This is the central piece of a camping stove: it takes gas from a connector below, past a hand valve, to a burner above, and holds four pot-support legs. Heights are from the connector's foot, distances from the upright axis.

1. Connector tube: M8 x 0.75, top at 27.5, seat at 16.5, O-ring 8 x 1.2.
2. Connector ring: flange to radius 16.8, borne at 23.5; must not turn under 3 Nm.
3. Valve spindle: horizontal at 34, M5 x 0.5; its 2 mm needle shuts 0.9 beyond the axis. O-rings run in a 6 mm bore, 7.7 to 13.5 out. Upright pin 2 x 10, 15.6 out and 3 aside.
4. Burner tube: M7 x 0.5 internal, seated at 45.8. Jet: M4 x 0.5 with 90° cone. Filter: 3 x 2.5.
5. Legs: 3.8 mm, on radius 14.5, with ears 6 x 1.6 x 2; each lifts 2.5 and latches in two directions 90° apart. Below them, 5.2 mm springs and 6 mm washers. Per leg: 1,200 Nmm bending, 344 Nmm twist.
6. 8 bar, perhaps 130 °C; 200,000 a year.

Sockets, valve boss, deck and passages in one piece at this volume call for a die casting. I choose zinc, which casts thin walls and taps well. The underside is cored into four pockets, leaving a 2.2 mm deck and a skirt 1.4 mm thick at its foot. Outside each leg the washer's recess thins the skirt to 0.67 mm, which zinc still fills over a patch less than 5 mm wide.

The sockets rise to 45.5, so each leg is guided over at least 8.5 mm. Two notches 2 mm deep hold an ear, and a wide sector opposite frees the other. Their 3° of draft suits the die and is too steep a wall for a twisted ear to climb.

Seat, gland, threads and leg bores are machined, since the casting cannot hold their fits. The inlet rises 2.5 mm off the axis into the seat bore; the outlet leaves the chamber on the axis, straight up to filter and jet. The stop pin's hole starts on a small cast flat, so that its drill does not wander. Four ribs under the deck key the connector's flange.

The part in CadQuery (millimetres):

```python
"""Body."""

import cadquery as cq
from math import cos, radians, sin, tan

body_z, parting_z, deck_z, deck_wall, deck_edge = 23, 40.5, 42, 2.2, 1.4
body_r, body_foot_r, body_inner_r = 18.8, 18.4, 17
neck_r, neck_z, spigot_z = 5.3, 45.8, 52
tube_thread = 7
column_r, column_z = 6.7, 16.5
boss_r, boss_x, boss_z = 6.3, 20.5, 27
barrel_w, barrel_z = 9.6, 29
rib_w, rib_z, rib_angles = 1.4, 23.5, range(0, 360, 90)  # they key the connector ring and stand on it
seal_bore, seal_bore_z, lead_in, lead_angle = 10, 18.3, 0.3, 30
inlet_thread, inlet_pitch, inlet_tap_z, inlet_floor_z = 8, 0.75, 28.7, 29.9
inlet_x, passage_d, outlet_z, well_d, well_z = -2.5, 1.6, 36, 2.6, 38.5
jet_thread, jet_pitch, jet_seat_r, jet_tap_z, jet_floor_z = 4, 0.5, 2.3, 45.9, 45
filter_bore, filter_floor_z = 3, 41.8
spindle_z = 34
seat_d = 2
seat_x = -0.9
seat_floor_x = -3.5
chamber_x = -0.2
cone_angle = 45
spindle_thread = 5
spindle_pitch = 0.5
thread_to = 7.2
valve_tap_x = 0.7
overtravel = 0.5  # only needle and cone stop the spindle: all else leaves it this much further
gland_d = 6
gland_x = thread_to + 1 - overtravel
mouth_d = 6.8
mouth_x = 14.2
pin_d, pin_l, stop_x, stop_y = 2, 10, 15.6, 3
pin_face_r = 1.5  # a cast flat round the pin's hole, on which its drill starts clear of the skirt
arms, socket_at, socket_r, socket_shift, socket_z = 4, 14.5, 5.1, 0.5, 45.5
notch_w, notch_r, notch_angle, sector_angle, sector_depth = 2, 3.25, 45, 75, 3
notch_depth, notch_draft = 2, 3  # steep walls lock a leg until it is lifted
leg_bore, guide_r, guide_z, pocket_z, pocket_d = 3.95, 3.8, 34, 29, 5.4
washer_d = 6


def polar(r, angle):
    return r * cos(radians(angle)), r * sin(radians(angle))


def arcs_at(part, z):
    return part.edges("%CIRCLE").filter(lambda e: abs(e.Center().z - z) < 0.01)


def turned(points):
    """A profile of (radius, z) points revolved about the z axis"""
    return cq.Workplane("XZ").polyline(points).close().revolve(360, (0, 0, 0), (0, 1, 0))


def cone(r, top_r, z, top_z, x=0, y=0):
    return cq.Workplane(obj=cq.Solid.makeCone(r, top_r, top_z - z, cq.Vector(x, y, z)))


def half_round(plane, r, length):
    """A profile that is round on its -x side and square on its +x side"""
    return (
        cq.Workplane(plane)
        .moveTo(0, r)
        .threePointArc((-r, 0), (0, -r))
        .lineTo(length, -r)
        .lineTo(length, r)
        .close()
    )


socket_angles = [180 / arms + k * 360 / arms for k in range(arms)]
sockets = [cq.Location((*polar(socket_at, a), 0), (0, 0, 1), a) for a in socket_angles]


def at_sockets(part):
    """Copies of a part at all sockets, its x axis pointing outward"""
    return cq.Workplane(obj=cq.Compound.makeCompound([part.val().moved(s) for s in sockets]))


def body_hollow():
    """Four pockets under the deck, between column, valve barrel, ribs and leg guides"""
    under = deck_z - deck_wall
    hollow = turned([(column_r, column_z), (column_r + 0.45, under), (body_inner_r - 0.45, under),
                     (body_inner_r, body_z), (body_inner_r, column_z)])
    barrel = (
        cq.Workplane("XY", origin=(body_r / 2, 0, barrel_z))
        .rect(body_r, barrel_w)
        .extrude(deck_z - barrel_z, taper=-1.5)
    )
    hollow = hollow.cut(barrel)
    rib = (
        cq.Workplane("XY", origin=(body_r / 2, 0, rib_z))
        .rect(body_r, rib_w)
        .extrude(deck_z - rib_z, taper=-1.2)
    )
    for a in rib_angles:
        hollow = hollow.cut(rib.rotate((0, 0, 0), (0, 0, 1), a))
    guide_plane = cq.Plane(origin=(0, 0, pocket_z), xDir=(1, 0, 0), normal=(0, 0, 1))
    guide = half_round(guide_plane, guide_r, guide_r).extrude(deck_z - pocket_z, taper=-1.5)
    hollow = hollow.cut(at_sockets(guide))
    return hollow.faces(">Z").edges().fillet(0.5)


def body_shell():
    """The casting before it is machined: deck, skirt, column, sockets and side boss."""
    shell = turned([(0, column_z), (column_r + 1, column_z), (column_r + 1, body_z), (body_foot_r, body_z), (body_r, parting_z),
                    (body_r - 0.05, deck_z), (neck_r + 0.1, deck_z), (neck_r, neck_z), (0, neck_z)])
    shell = arcs_at(shell, deck_z).filter(lambda e: e.radius() > socket_at).fillet(deck_edge)
    # Raised sockets, flush with the outer wall
    raised = (
        cq.Workplane("XY", origin=(socket_shift, 0, parting_z))
        .circle(socket_r)
        .extrude(socket_z - parting_z, taper=3)
    )
    raised = (
        at_sockets(raised)
        .intersect(cone(body_r - 0.1, body_r - 0.25, parting_z, socket_z))
        .faces(">Z")
        .edges()
        .fillet(0.4)
    )
    shell = shell.union(raised)
    shell = arcs_at(shell, deck_z).filter(lambda e: e.radius() < socket_at).fillet(0.5)
    # Side boss, round above and square below
    boss_plane = cq.Plane(origin=(body_inner_r, 0, spindle_z), xDir=(0, 0, -1), normal=(1, 0, 0))
    boss = half_round(boss_plane, boss_r, spindle_z - boss_z).extrude(boss_x - body_inner_r, taper=1)
    shell = shell.union(boss).cut(body_hollow())
    # Spring pockets, room for the washers, and the way in for the stop pin
    shell = (
        shell
        .cut(at_sockets(cone(washer_d / 2 + 0.23, washer_d / 2 + 0.1, body_z, pocket_z)))
        .cut(at_sockets(cone(pocket_d / 2 + 0.1, pocket_d / 2, pocket_z, guide_z)))
        .cut(cone(pin_face_r + 0.12, pin_face_r, body_z, barrel_z, stop_x, stop_y))
    )
    # Two notches for one ear, and a wide sector for the other
    top = cq.Plane(origin=(0, 0, socket_z), xDir=(1, 0, 0), normal=(0, 0, -1))
    notch = (
        cq.Workplane(top)
        .center(notch_r / 2, 0)
        .rect(notch_r, notch_w)
        .extrude(notch_depth, taper=notch_draft)
    )
    for a in (-notch_angle, notch_angle):
        shell = shell.cut(at_sockets(notch.rotate((0, 0, 0), (0, 0, 1), a)))
    sector_r = notch_r + 0.1
    sector = (
        cq.Workplane(top)
        .lineTo(*polar(sector_r, 180 - sector_angle))
        .threePointArc((-sector_r, 0), polar(sector_r, 180 + sector_angle))
        .close()
        .extrude(sector_depth, taper=3)
    )
    return shell.cut(at_sockets(sector))


spigot_profile = [(tube_thread / 2 - 0.3, spigot_z), (tube_thread / 2, spigot_z - 0.3), (tube_thread / 2, neck_z + 1),
                  (tube_thread / 2 - 0.35, neck_z + 1), (tube_thread / 2 - 0.35, neck_z)]
seat_mouth_r = seat_d / 2 + (chamber_x - seat_x) * tan(radians(cone_angle))
lead_l = lead_in / tan(radians(lead_angle))

# Threaded spigot, the jet's conical seat, the filter's bore and the outlet
spigot = turned([(0, spigot_z), *spigot_profile, (0, neck_z)])
jet_bore = turned([
    (0, spigot_z),
    (jet_seat_r, spigot_z),
    (jet_thread / 2, spigot_z - (jet_seat_r - jet_thread / 2)),
    (jet_thread / 2, jet_tap_z),
    ((jet_thread - jet_pitch) / 2, jet_tap_z),
    ((jet_thread - jet_pitch) / 2, jet_floor_z),
    (filter_bore / 2, jet_floor_z),
    (filter_bore / 2, filter_floor_z),
    (passage_d / 2, filter_floor_z),
    (passage_d / 2, outlet_z),
    (0, outlet_z),
])
body = (
    body_shell()
    .union(spigot)
    .cut(jet_bore)
    .cut(cone(well_d / 2 - 0.3, well_d / 2, well_z, jet_floor_z))
)

# Seat for the connector tube, and the inlet
inlet_bore = turned([
    (0, column_z),
    (seal_bore / 2, column_z),
    (seal_bore / 2, seal_bore_z),
    (inlet_thread / 2, seal_bore_z),
    (inlet_thread / 2, inlet_tap_z),
    ((inlet_thread - inlet_pitch) / 2, inlet_tap_z),
    ((inlet_thread - inlet_pitch) / 2, inlet_floor_z),
    (0, inlet_floor_z),
])
lead_r = seal_bore / 2 + lead_in
inlet_passage = (
    cq.Workplane("XY", origin=(inlet_x, 0, inlet_floor_z))
    .circle(passage_d / 2)
    .extrude(spindle_z - inlet_floor_z)
)
body = (
    body
    .cut(inlet_bore)
    .cut(cone(lead_r, 0, column_z, column_z + lead_r / tan(radians(lead_angle))))
    .cut(inlet_passage)
)

# Gland, spindle thread, valve chamber and conical seat
valve_bore = (
    cq.Workplane("XZ", origin=(0, 0, spindle_z))
    .polyline([
        (seat_floor_x, 0),
        (seat_floor_x, seat_d / 2),
        (seat_x, seat_d / 2),
        (chamber_x, seat_mouth_r),
        (chamber_x, (spindle_thread - spindle_pitch) / 2),
        (valve_tap_x, (spindle_thread - spindle_pitch) / 2),
        (valve_tap_x, spindle_thread / 2),
        (gland_x, spindle_thread / 2),
        (gland_x, gland_d / 2),
        (mouth_x - (mouth_d - gland_d) / 2 / tan(radians(lead_angle)), gland_d / 2),
        (mouth_x, mouth_d / 2),
        (boss_x - lead_l, mouth_d / 2),
        (boss_x, mouth_d / 2 + lead_in),
        (boss_x, 0),
    ])
    .close()
    .revolve(360, (0, 0, 0), (1, 0, 0))
)
pin_hole = cq.Workplane("XY", origin=(stop_x, stop_y, barrel_z)).circle(pin_d / 2).extrude(pin_l + 0.5)
leg_hole = cq.Workplane("XY", origin=(0, 0, guide_z)).circle(leg_bore / 2).extrude(socket_z - guide_z)

result = body.cut(valve_bore).cut(pin_hole).cut(at_sockets(leg_hole))
```
